The shaft of a propeller motor has to centre the turning cap in two bearings and hold it down when the propeller lifts. Torque goes from the magnets through the cap to the propeller, so the shaft carries almost none.

Taking the motor's foot as zero, in mm: bearings of 12 bore sit at 3 to 9 and 18 to 24. The cap has a 12.04 bore from 24 to 39. On top of the cap lies the propeller's plate, 3.04 thick with a 15.2 hole, which must be centred; the space above it is free for 12. Below the lower bearing there are 3 to the foot. The inner rings must not creep, yet the bearings must keep their clearance.

Thrust is up to 120 N upward at 3,700 rpm. The motor works in spray mist. Each craft has four: 20,000 a year.

Thrust tries to pull the cap up and off, so I give the shaft a head rather than trust the adhesive alone. The head is 15 mm across and 4 mm high and sits on the cap's top face. The cap pushes against it even if the bond fails, and it also centres the propeller's plate with 0.2 mm of play.

At the other end a DIN 471 circlip under the lower bearing passes the pull to that bearing's inner ring. Its groove is 11.5 mm across and 1.1 mm wide, and 2 mm of shaft remains below it.

The shank is ground to 12.005 mm, a k5 fit: a light press in the inner rings that leaves the bearings their clearance. The same diameter has 0.035 mm of play in the cap for retaining compound, over 13 mm of length.

Right under the head the shank has an undercut 2 mm wide and 0.3 mm deep. In a plain corner tool and wheel leave a radius, and one of 0.2 mm would hold the head about 0.12 mm off the cap, on the sharp edge of its bore. The undercut takes 2 mm of the bore's 15 from the compound.

Stainless 303 turns cleanly and resists the mist; passivation removes iron left by the tools. Head, undercut, shank and groove are turned in one chucking, so they run true.

The part in CadQuery (millimetres):

```python
"""Motor shaft."""

import cadquery as cq

HUB_Z = 39
SHAFT_D = 12
BEARING_Z = (3, 18)
GROOVE_D, GROOVE_W, CIRCLIP_T = 11.5, 1.1, 1  # DIN 471
SHAFT_SEAT = SHAFT_D + 0.005
SHAFT_HEAD, SHAFT_HEAD_H = 15, 4
UNDERCUT_W, UNDERCUT_DEPTH = 2, 0.3  # lets the head sit flat on the cap

GROOVE_Z = BEARING_Z[0] - CIRCLIP_T
SHAFT_PROFILE = [
    (SHAFT_SEAT / 2 - 0.5, 0),
    (SHAFT_SEAT / 2, 0.5),
    (SHAFT_SEAT / 2, HUB_Z - UNDERCUT_W),
    (SHAFT_SEAT / 2 - UNDERCUT_DEPTH, HUB_Z - UNDERCUT_W),
    (SHAFT_SEAT / 2 - UNDERCUT_DEPTH, HUB_Z),
    (SHAFT_HEAD / 2, HUB_Z),
    (SHAFT_HEAD / 2, HUB_Z + SHAFT_HEAD_H),
]

shaft = (
    cq.Workplane("XZ")
    .polyline([(0, 0), *SHAFT_PROFILE, (0, HUB_Z + SHAFT_HEAD_H)])
    .close()
    .revolve(360, (0, 0, 0), (0, 1, 0))
)
groove = (
    cq.Workplane("XY", origin=(0, 0, GROOVE_Z))
    .circle(SHAFT_D)
    .circle(GROOVE_D / 2)
    .extrude(GROOVE_W)
)

result = shaft.cut(groove)
```
